Please design the plate that closes the service opening under an index table's oil-filled housing. It comes off only when a fitter has to reach the camshaft's locknuts.

The opening is 104 mm wide and 58 mm front to back; take its centre as datum. The housing has six M5 threads round it: at 58 mm left, in the middle and 58 mm right, each 36 mm in front and behind. A 1 mm rubber gasket goes between, squeezed to 0.8 mm. The flat underside is 134 mm wide, and the rear feet begin 46 mm behind the centre.

That underside is only 6.5 mm above the machine bed, and nothing may touch the bed. The oil stands about 50 mm deep over the plate. Indoor use, 400 a year.

The oil hardly loads this plate: 50 mm of depth gives about 420 Pa, or 2.5 N over the opening. What matters is an even squeeze on the gasket and the low room underneath.

A flat blank of S235 steel, laser-cut, does the job. At 132 × 86 mm it overlaps the opening by 14 mm all round, enough for the screws to stand outside the opening with gasket round each hole.

Countersunk M5 screws are needed, because a cap head is 5 mm high and with plate and gasket would take 9.8 mm of the 6.5 available. The countersinks are 11.2 mm wide and 2.85 mm deep. In 4 mm plate this leaves 1.15 mm of straight hole; 3 mm plate would leave a 0.15 mm edge. Gasket and plate together take 4.8 mm, so 1.7 mm stays free above the bed.

The outside is painted and the sealing face left bare.

The part in FreeCAD (millimetres):

```python
"""Access cover, drawn upside down: z = 0 is the sealing face, and +z points down to the machine bed. The origin lies under the opening's centre."""

import FreeCAD as App
import Part
from FreeCAD import Vector

M4, M5, M6, M8 = (4, 0.7), (5, 0.8), (6, 1), (8, 1.25)
CLEARANCE = {M4: 4.5, M5: 5.5, M6: 6.6, M8: 9}
COVER = (132, 86)
COVER_T = 4
COVER_HOLE = CLEARANCE[M5]
COVER_SINK = 11.2
COVER_SCREWS = [(x, y) for x in (-58, 0, 58) for y in (-36, 36)]

cover = Part.makeBox(*COVER, COVER_T, Vector(-COVER[0] / 2, -COVER[1] / 2, 0))
corners = [e for e in cover.Edges if abs(e.CenterOfMass.z - COVER_T / 2) < 0.01]
cover = cover.makeFillet(7, corners)

sink_depth = (COVER_SINK - COVER_HOLE) / 2  # 90 degree countersink
for x, y in COVER_SCREWS:
    hole = Part.makeCylinder(COVER_HOLE / 2, COVER_T, Vector(x, y, 0))
    sink = Part.makeCone(
        COVER_HOLE / 2, COVER_SINK / 2, sink_depth, Vector(x, y, COVER_T - sink_depth)
    )
    cover = cover.cut(hole).cut(sink)

result = cover
Part.show(result)
```
